Radio-frequency power enters a vacuum chamber through a ceramic tube. This part joins the tube to a stainless steel flange, vacuum-tight and for good. 60 a year.

Axial positions count outward from the flange's sealing face.
- Ceramic: alumina, 20 mm outside, running through the joint on both sides. It is metallised for brazing wherever needed.
- Flange: bore 22.7 mm, from 2.5 mm (the floor of a recess on the vacuum side) to 12 mm. It can be welded only from that recess.
- Outside the flange, up to 25 mm is free.
- The ceramic joint must survive the brazing furnace, and then the heat of welding the flange.
- Air pressure pushes the ceramic inward with about 32 N.

Ceramic cracks if the metal round it shrinks much more on cooling, so the material comes first: Kovar, whose expansion stays close to alumina's. It is turned and bored from bar in one chucking.

The collar is a sleeve 17.5 mm long and 22.6 mm outside, a slip fit in the flange. Its inner end lies flush with the recess floor, where it is welded. The outer end, from 15 to 20 mm, is bored to 20.1 mm and brazed to the ceramic with a gap of 0.05 mm.

Between the two the bore opens to 21 mm. That leaves a wall of 0.8 mm over 12.5 mm, standing clear of the ceramic. The thin wall slows the weld's heat on its way to the braze and can give a little. Spread over the 5 mm braze, 32 N is negligible; tightness and heat set the sizes.

The model, in build123d:

```python
"""Feedthrough collar."""

from build123d import *

STANDING = (Align.CENTER, Align.CENTER, Align.MIN)
CUT = Mode.SUBTRACT
HERE = Location()


def on(bases, places):
    """The pattern of places, repeated on each base."""
    return [base * place for base in bases for place in places]


KF_RECESS = 2.5
CERAMIC_D = 20
BRAZE_L = 5
BRAZE_GAP = 0.05
COLLAR_D = 22.6
COLLAR_END = 20


def boss(d, z0, z1, places=(HERE,), mode=Mode.ADD):
    with Locations(*on(places, [Pos(0, 0, z0)])):
        Cylinder(d / 2, z1 - z0, align=STANDING, mode=mode)


with BuildPart() as collar:
    boss(COLLAR_D, KF_RECESS, COLLAR_END)
    boss(CERAMIC_D + 2 * BRAZE_GAP, KF_RECESS, COLLAR_END, mode=CUT)
    boss(CERAMIC_D + 1, KF_RECESS, COLLAR_END - BRAZE_L, mode=CUT)

result = collar.part
```
